The cart's body is topped by a rim that frames the load deck. Design its front section, which is welded to a 3 mm upright band below and to straight side sections.

Datum is the rim's foremost point on the centreline. The outline is an arc of 500 mm radius that runs through 40 mm corners into sides 290 mm from the centreline. The joints to the side sections lie 130 mm behind datum. A mast, 170 mm wide, stands from 20 to 75 mm behind datum and must not touch.

The deck is a 3 mm sheet with 1.2 mm raised lugs, and nothing on it may stand above the rim. M4 screws hold deck and rim down to the frame, 65.5 mm behind datum and 171 mm to each side. The frame's pads are level with the band's top. People lean on the rim and may step on it. 150 a year.

The rim has to cover the band, carry the deck's edge and feel smooth to a hand. I rout it from 8 mm aluminium 5052-H32, which welds well, in one set-up from above.

The outer 21 mm keeps the full 8 mm and has a 5 mm round along its top edge. Inside it, a ledge 3 mm thick runs on to 42 mm from the outline. The rebate is thus 5 mm deep, and the deck with its lugs takes 4.2 mm, so nothing stands proud. The rebate's upper edge is broken by 0.25 mm.

The mast's notch is 174 mm wide and ends 19 mm behind datum. That leaves 2 mm at the mast's sides and 1 mm in front. The bow still runs through ahead of it, 11.5 mm wide at the notch's corners.

The notch's corners have rounds of 2 mm, cut with a 4 mm cutter, which leave the mast's corners 1 mm. Rounds of 4.5 mm would leave them less than 0.4 mm, while the screw holes let the rim stray by 0.75 mm: it could touch. The notch's upper edge is broken by 0.25 mm like the rebate's, since a hand meets it too.

Two 5.5 mm holes in the ledge give the M4 screws room for what welding strays. The screws clamp deck and ledge on the frame's pads.

The part in CadQuery (millimetres):

```python
"""Front rim cap. x is right, y ahead, z up; the origin lies on the centreline, level with the underside and 400 mm behind the brief's datum."""

import math
import cadquery as cq


def sin(degrees):
    return math.sin(math.radians(degrees))


def cos(degrees):
    return math.cos(math.radians(degrees))


BOTH = (1, -1)  # right then left
CLEAR = {3: 3.4, 4: 4.5, 5: 5.5, 6: 6.6, 8: 9}  # clearance holes, ISO 273 medium
EDGE_BREAK = 0.25  # comes off the cut edges that a hand meets
LENGTH, WIDTH = 800, 580
END_R, CORNER_R, END_ANGLE = 500, 40, 32.5
END_CENTRE = LENGTH / 2 - END_R
CORNER_FLAT = (WIDTH / 2 - CORNER_R - (END_R - CORNER_R) * sin(END_ANGLE)) / cos(END_ANGLE)  # a short straight between end arc and corner
SIDE_RUN = END_CENTRE + (END_R - CORNER_R) * cos(END_ANGLE) - CORNER_FLAT * sin(END_ANGLE)
RIM_CAP_T = 8
RIM_ROUND = 5
RIM_WIDE, LEDGE_WIDE, LEDGE_T = 21, 42, 3
DECK_PLAY = 1
DECK_SCREW_INSET = 33
CAP_JOINT_Y = 270  # the rim's cap is welded up from two straights and two bows, and dressed flush
MAST_BACK = 325
MAST_DEPTH = 55
MAST_WIDE = 170
MAST_FRONT = MAST_BACK + MAST_DEPTH
TUBE = 25
RAIL_X = 187.5
CORNER_POST_Y = 265
OUTRIGGER_HOLE = WIDTH / 2 - DECK_SCREW_INSET - RAIL_X - TUBE / 2
END_SCREW_Y = CORNER_POST_Y + TUBE / 2 + OUTRIGGER_HOLE
END_SCREW_X = math.sqrt((END_R - DECK_SCREW_INSET) ** 2 - (END_SCREW_Y - END_CENTRE) ** 2)
DECK_SCREWS = [(s * END_SCREW_X, END_SCREW_Y) for s in BOTH]


def plan(inset=0):
    """The front half of the body seen from above, so far inside its skin."""
    side = WIDTH / 2 - inset
    corner_x, corner_r = WIDTH / 2 - CORNER_R, CORNER_R - inset
    end_r = END_R - inset
    turn = 90 - END_ANGLE
    middle = (corner_x + corner_r * cos(turn / 2), SIDE_RUN + corner_r * sin(turn / 2))
    corner_end = (corner_x + corner_r * cos(turn), SIDE_RUN + corner_r * sin(turn))
    bow_end = (end_r * sin(END_ANGLE), END_CENTRE + end_r * cos(END_ANGLE))
    return (
        cq.Workplane("XY")
        .moveTo(-side, inset)
        .lineTo(side, inset)
        .lineTo(side, SIDE_RUN)
        .threePointArc(middle, corner_end)
        .lineTo(*bow_end)
        .threePointArc((0, END_CENTRE + end_r), (-bow_end[0], bow_end[1]))
        .lineTo(-corner_end[0], corner_end[1])
        .threePointArc((-middle[0], middle[1]), (-side, SIDE_RUN))
        .close()
    )


# the opening inside the ledge
opening = (
    cq.Workplane("XY")
    .box(WIDTH - 2 * LEDGE_WIDE, LENGTH / 2 - LEDGE_WIDE, RIM_CAP_T, centered=(True, False, False))
    .translate((0, LEDGE_WIDE, 0))
    .intersect(cq.Workplane("XY").center(0, END_CENTRE).circle(END_R - LEDGE_WIDE).extrude(RIM_CAP_T))
    .edges("|Z")
    .edges(">Y")
    .fillet(CORNER_R / 2)
)

# the notch that the mast stands in
notch = (
    cq.Workplane("XY")
    .box(MAST_WIDE + 4 * DECK_PLAY, 2 * MAST_DEPTH, RIM_CAP_T, centered=(True, False, False))
    .translate((0, MAST_FRONT + DECK_PLAY - 2 * MAST_DEPTH, 0))
    .edges("|Z")
    .fillet(2)  # wider rounds would come too near the mast's corners
)

cap = (
    plan()
    .extrude(RIM_CAP_T)
    .faces(">Z")
    .edges()
    .fillet(RIM_ROUND)
    .cut(plan(RIM_WIDE).extrude(RIM_CAP_T).translate((0, 0, LEDGE_T)))  # the deck lies in this rebate
    .cut(opening.union(notch))
)
cap = cap.newObject(cap.faces(">Z").val().innerWires()[0].Edges()).chamfer(EDGE_BREAK)  # round rebate and notch
cap = cap.cut(cq.Workplane("XY").pushPoints(DECK_SCREWS).circle(CLEAR[5] / 2).extrude(LEDGE_T))

# only the bow ahead of the joint
result = cap.intersect(
    cq.Workplane("XY")
    .box(2 * WIDTH, LENGTH - CAP_JOINT_Y, 2 * RIM_CAP_T, centered=(True, False, False))
    .translate((0, CAP_JOINT_Y, -1))
)
```
